A child opens this cover on a toy robot's crown with one finger to drop in discs, and it must stay shut when the toy is turned over. The datum is the head's centre (y forward, z up): the opening is 33.8 mm across, centred on y 2, in a 26.5 mm radius head cut flat at z 19.6; at the back, lugs 11.8 mm apart have 2.6 mm pin seats, 3 mm deep, at y -20.4, z 18.5, with slots between x 3.8 and 6.0 on each side that run forward to y -10.9; the seats are open below, so on each side a saddle under the hinge line, its top at z 16.05, keeps the pin up, and a step behind it at z 15.3 stops the opened cover; in front, a window 5.6 mm wide has a ledge with its edge at y 22.0, z 8.35. It should swing past 180 degrees and open at about 5 N, and 200,000 are made a year.

One ABS moulding does the work of cover, hinge and catch, so there is no loose pin to lose.

Each hinge pin sits on a leaf 1.5 mm thick and must move 1 mm to snap into its lug. Slits free the leaf for 9.5 mm, which keeps the strain at 3 x 1.5 x 1/(2 x 9.5²) = 2.5%. A leaf half as long would see four times that.

The hook is 5 mm wide and 1 mm thick, and its barb catches 0.5 mm under the ledge. Over its free 8 mm it bends with about 2.5 N. The barb's 45 degree upper face turns an upward pull into that bend, so the lid opens without a button.

The finger lifts a tab 11.6 mm wide. A slot in it lets a blade of the mould reach down and form the barb, which saves a slide. Two webs tie the tab's arms to the dome, so that they don't hang on the skirt's thin foot.

The model, in build123d:

```python
"""Lid."""

import functools
import math
from build123d import *

WALL = 1.3
DRAFT, POST_DRAFT = 1.5, 0.6  # degrees
GROOVE_W, GROOVE_DEPTH = 0.55, 0.35
SOFT = 0.25  # radius on the edges of shallow ornament
END_PLAY = 0.1  # on each side
FACE_CONE = 2  # degrees by which turning faces fall away from their axis
HEAD_R, CHEEK_ANGLE = 26.5, 38.5  # a sphere that runs out in a cone toward each ear
EAR_RING_R, EAR_RING_X, EAR_CAP_R, EAR_CAP_X, EAR_EDGE = 15.8, 25.9, 12.4, 28.7, 1.5
DECK_Z = 19.6
PANEL_RISE = 0.5
PANEL_X = 18.3
PANEL_ARC = 72
HINGE_Y, HINGE_Z = -20.4, 18.5
HINGE_PIN_D = 2.4
HINGE_SNAP = 1
LUG_GAP = 11.8
LUG_ROOT = 9
LEAF_T, KNUCKLE_R = 1.5, 2.3
LEAF_FREE, LEAF_SLIT = 9.5, 1.1  # slits free each leaf so far from its pin that the snap strains it by only 2.5%
LEAF_ROOT = ((4, -2.8), (8, -1.6), (18, 5.6), (18, 6.5), (8, 4.8), (3.9, 3.3), (1.8, KNUCKLE_R))  # ahead of and above the hinge
LID_TOP, LID_DOME_R, LID_DOME_Y, LID_GAP = 26, 35, -1, 0.05
LID_FRONT_Y, LID_EDGE = 21.8, 0.6
LID_REAR = ((18.6, -5.8), (16.3, -7.6), (10.5, -15.8), (0, -17.2))
LID_PANELS_Y, LID_PANELS, LID_PANELS_W, LID_PANELS_END = 1.3, (13.8, 16.5), 5.3, -4
LID_PANEL_JOINTS = (-75, -48, -25, -8, 8, 25, 48, 75)  # degrees from the front
TAB_W, TAB_L, TAB_T, TAB_Y, TAB_Z, TAB_SLOT_W, TAB_BAR = 11.6, 7, 1.8, 24.9, 14.6, 7.6, 1.4  # over the eyes
TAB_EDGE = 0.45
TAB_WEB_Y, TAB_WEB_L, TAB_WEB_ANGLE = 23, 3, 33  # a web on each of the tab's arms rises into the dome
CATCH_W, CATCH_T, CATCH_BARB, CATCH_BARB_Z, CATCH_TIP_Z = 5, 1, 0.7, 7.8, 6.2
CATCH_ROOT = ((21.3, 17), (17.8, 19.9), (14, 21.8), (14, 21.2), (17.5, 19), (20.65, 16.3))  # a pad under the dome
CATCH_TIP_T = 0.5
LEAF_X = LUG_GAP / 2 - END_PLAY - LEAF_T / 2
FAR = 60


def slope(degrees):
    return math.tan(math.radians(degrees))


def both_sides(half):
    """A symmetric outline from its right half."""
    return [*half, *((-x, y) for x, y in reversed(half) if x)]


def slab(face, depth=FAR / 2, lean=0, edge=0):
    """A face raised along z; its sides lean in by so many degrees, and edge rounds its top."""
    with BuildPart() as part:
        extrude(face, depth, dir=(0, 0, 1))
        if lean:
            draft(part.faces().sort_by(Axis.Z)[1:-1], Plane.XY.offset(face.center().Z), lean)
        if edge:
            fillet(part.faces().sort_by(Axis.Z)[-1].edges(), edge)
    return part.part


def relief(body, cutter, edge=0):
    """The share of a body that lies in the cutter; edge rounds the rim of its skin."""
    with BuildPart() as part:
        add(body)
        add(cutter, mode=Mode.INTERSECT)
        if edge:
            skins = [f for f in part.faces() if f.geom_type in (GeomType.BSPLINE, GeomType.SPHERE) or f.normal_at().Z > 0.9]
            fillet([e for f in skins for e in f.edges() if e.center().Z > 0.01], edge)
    return part.part


def sunk(face, body, edge=0):
    """A cutter that sinks a face down to the body; edge rounds the rim of its floor."""
    with BuildPart() as part:
        extrude(face, FAR / 2, dir=(0, 0, 1))
        add(body, mode=Mode.SUBTRACT)
        if edge:
            fillet([e for f in part.faces() if f.normal_at().Z < -0.1 for e in f.edges()], edge)
    return part.part


def skull(inset=0):
    """The sphere with its stepped ears, revolved about x from the front."""
    r, a = HEAD_R - inset, math.radians(CHEEK_ANGLE)
    cheek = (r * math.sin(a), r * math.cos(a))
    ring_r, cap_r, ring_x, cap_x = EAR_RING_R - inset, EAR_CAP_R - inset, EAR_RING_X - inset, EAR_CAP_X - inset
    root = cheek[0] + (cheek[1] - ring_r) / math.tan(a)
    ring, cap = (ring_x - (ring_r - cap_r) * slope(2 * FACE_CONE), ring_r), (cap_x - cap_r * slope(FACE_CONE), cap_r)
    steps = [cheek, (root, ring_r), ring, (ring_x, cap_r), cap]
    with BuildPart() as part:
        with BuildSketch() as profile:
            with BuildLine():
                for way in (-1, 1):
                    Polyline(*((way * x, y) for x, y in steps))
                    TangentArc((way * cap_x, 0), (way * cap[0], cap[1]), tangent=(0, 1))
                Line((-cap_x, 0), (cap_x, 0))
                ThreePointArc(cheek, (0, r), (-cheek[0], cheek[1]))
            make_face()
            if not inset:
                fillet([v for v in profile.vertices() if any(math.dist((abs(v.X), v.Y), p) < 0.01 for p in (ring, cap))], EAR_EDGE)
        revolve(axis=Axis.X, revolution_arc=180)
    return part.part


def back_panel(start, arc):
    """The raised panel on the back of the head, over an arc that begins start degrees from the front."""
    r = HEAD_R + PANEL_RISE
    edge = (PANEL_X, math.sqrt(r * r - PANEL_X ** 2))
    with BuildPart() as part:
        with BuildSketch(Plane.XY.rotated((start, 0, 0))):
            with BuildLine():
                Polyline(*both_sides([edge, (PANEL_X + 1, edge[1] - 2), (PANEL_X, EAR_CAP_R)]))
                ThreePointArc(edge, (0, r), (-edge[0], edge[1]))
            make_face()
        revolve(axis=Axis.X, revolution_arc=arc)
    return part.part


@functools.cache
def crown():
    """The upper head's skin, which the lid is fitted to."""
    with BuildPart() as part:
        add(skull())
        add(back_panel(180 - PANEL_ARC, PANEL_ARC))
        split(bisect_by=Plane.XY.offset(DECK_Z), keep=Keep.BOTTOM)
    return part.part


def lid_block(inset=0):
    with BuildPart() as part:
        with BuildSketch(Plane.XY.offset(LUG_ROOT)) as plan:
            with BuildLine():
                Polyline(*both_sides(LID_REAR))
                ThreePointArc(LID_REAR[0], (0, LID_FRONT_Y), (-LID_REAR[0][0], LID_REAR[0][1]))
            make_face()
            if inset:
                offset(amount=-inset, kind=Kind.INTERSECTION)
            else:
                fillet(plan.vertices(), 1.5)
        extrude(amount=LID_TOP, dir=(0, 0, 1))
        draft(part.faces().sort_by(Axis.Z)[1:-1], Plane.XY.offset(TAB_Z), DRAFT)
        add(lid_dome(inset), mode=Mode.INTERSECT)
        if not inset:
            fillet(part.faces().filter_by(GeomType.SPHERE).edges(), LID_EDGE)
    return part.part


def lid_dome(inset=0):
    return Solid.make_sphere(LID_DOME_R - inset, Plane((0, LID_DOME_Y, LID_TOP - LID_DOME_R), x_dir=(0, 0, -1), z_dir=(0, 1, 0)))


def between_flanks(width, z):
    """What lies between two drafted flanks that are width apart at the height z, and close in downward."""
    with BuildPart() as part:
        with BuildSketch(Plane.XZ):
            Polygon(*both_sides([(width / 2 + up * slope(POST_DRAFT), z + up) for up in (-FAR / 4, FAR / 4)]), align=None)
        extrude(amount=FAR / 2, both=True)
    return part.part


def lid_leaves():
    """Two springy leaves, each with a pin that snaps into a lug. They run on under the dome as ribs."""
    with BuildPart() as part:
        with BuildSketch(Plane.YZ.offset(LEAF_X)):
            with BuildLine():
                top, bottom = (0, KNUCKLE_R), (0, -KNUCKLE_R)
                Polyline(bottom, *LEAF_ROOT, top)
                ThreePointArc(top, (-KNUCKLE_R, 0), bottom)
            make_face()
        extrude(amount=LEAF_T, both=True)
        add(Pos(LEAF_X, 0) * between_flanks(LEAF_T, 0), mode=Mode.INTERSECT)
        with BuildSketch(Plane.YZ.offset(LEAF_X)):
            Circle(HINGE_PIN_D / 2)
        extrude(amount=LUG_GAP / 2 + HINGE_SNAP - LEAF_X)
        fillet(part.faces().sort_by(Axis.X)[-1].edges(), END_PLAY)
        mirror(about=Plane.YZ)
    return Pos(0, HINGE_Y, HINGE_Z) * part.part


def leaf_windows():
    """What frees the leaves from the lid's skirt and dome."""
    with BuildPart() as part:
        with BuildSketch(Plane.XY.offset(HINGE_Z)):
            with Locations((LEAF_X, HINGE_Y), (-LEAF_X, HINGE_Y)):
                RectangleRounded(LEAF_T + 2 * LEAF_SLIT, LEAF_FREE, LEAF_SLIT / 3, align=(Align.CENTER, Align.MIN))
        extrude(amount=LID_TOP - HINGE_Z)
    return part.part


def lid_hook():
    """The catch. Its barb lies under the tab's slot, and has a ramp each way."""
    face, back = LID_FRONT_Y, LID_FRONT_Y - CATCH_T + END_PLAY / 2
    with BuildPart() as part:
        with BuildSketch(Plane.YZ):
            Polygon(*CATCH_ROOT, (back, CATCH_TIP_Z), (back + CATCH_TIP_T, CATCH_TIP_Z), (face + CATCH_BARB, CATCH_BARB_Z),
                    (face, CATCH_BARB_Z + CATCH_BARB), (face - END_PLAY, TAB_Z + TAB_T), align=None)
        extrude(amount=CATCH_W, both=True)
        add(between_flanks(CATCH_W, TAB_Z), mode=Mode.INTERSECT)
    return part.part


def tab_webs():
    """Two webs tie the tab's arms to the dome, so that they don't hang on the skirt's thin foot."""
    back, foot, top = TAB_WEB_Y - TAB_WEB_L, TAB_Z + TAB_EDGE, TAB_Z + TAB_T
    with BuildPart() as part:
        with BuildSketch(Plane.YZ.offset(TAB_SLOT_W / 2)):
            Polygon((back, foot), (TAB_WEB_Y, foot), (TAB_WEB_Y, top), (back, top + TAB_WEB_L * slope(TAB_WEB_ANGLE)), align=None)
        extrude(amount=(TAB_W - TAB_SLOT_W) / 2)
        fillet(part.faces().sort_by(Axis.Z)[-1].edges().filter_by(Plane.YZ), TAB_EDGE)
        mirror(about=Plane.YZ)
    return part.part


with BuildSketch() as ring:
    with Locations((0, LID_PANELS_Y)):
        Ellipse(*LID_PANELS)
        Ellipse(*(r - LID_PANELS_W for r in LID_PANELS), mode=Mode.SUBTRACT)
    split(bisect_by=Plane.XZ.offset(-LID_PANELS_END), keep=Keep.BOTTOM)
with BuildSketch() as panels:
    with Locations((0, LID_PANELS_Y)):
        Ellipse(*(r - GROOVE_W for r in LID_PANELS))
        Ellipse(*(r - LID_PANELS_W + GROOVE_W for r in LID_PANELS), mode=Mode.SUBTRACT)
        for angle in LID_PANEL_JOINTS:
            with Locations(Rot(0, 0, angle)):
                Rectangle(GROOVE_W, FAR, align=(Align.CENTER, Align.MIN), mode=Mode.SUBTRACT)
    split(bisect_by=Plane.XZ.offset(-LID_PANELS_END - GROOVE_W), keep=Keep.BOTTOM)
with BuildPart() as tab:
    with BuildSketch(Plane.XY.offset(TAB_Z)):
        with Locations((0, TAB_Y)):
            RectangleRounded(TAB_W, TAB_L, TAB_T, align=(Align.CENTER, Align.MAX))
        with Locations((0, TAB_Y - TAB_BAR)):
            RectangleRounded(TAB_SLOT_W, TAB_L - 3, 0.5, align=(Align.CENTER, Align.MAX), mode=Mode.SUBTRACT)
    extrude(amount=TAB_T)
    fillet(tab.edges().filter_by(Plane.XY), TAB_EDGE)
with BuildPart() as part:
    add(lid_block())
    add(sunk(ring.sketch, lid_dome(GROOVE_DEPTH)), mode=Mode.SUBTRACT)
    add(relief(lid_dome(), Pos(0, 0, TAB_Z) * slab(panels.sketch), SOFT))
    add([tab.part, tab_webs()])
    add(lid_block(WALL), mode=Mode.SUBTRACT)
    add(Pos(0, 0, LID_GAP) * crown(), mode=Mode.SUBTRACT)
    add(leaf_windows(), mode=Mode.SUBTRACT)
    add([lid_leaves(), lid_hook()])

result = part.part
```
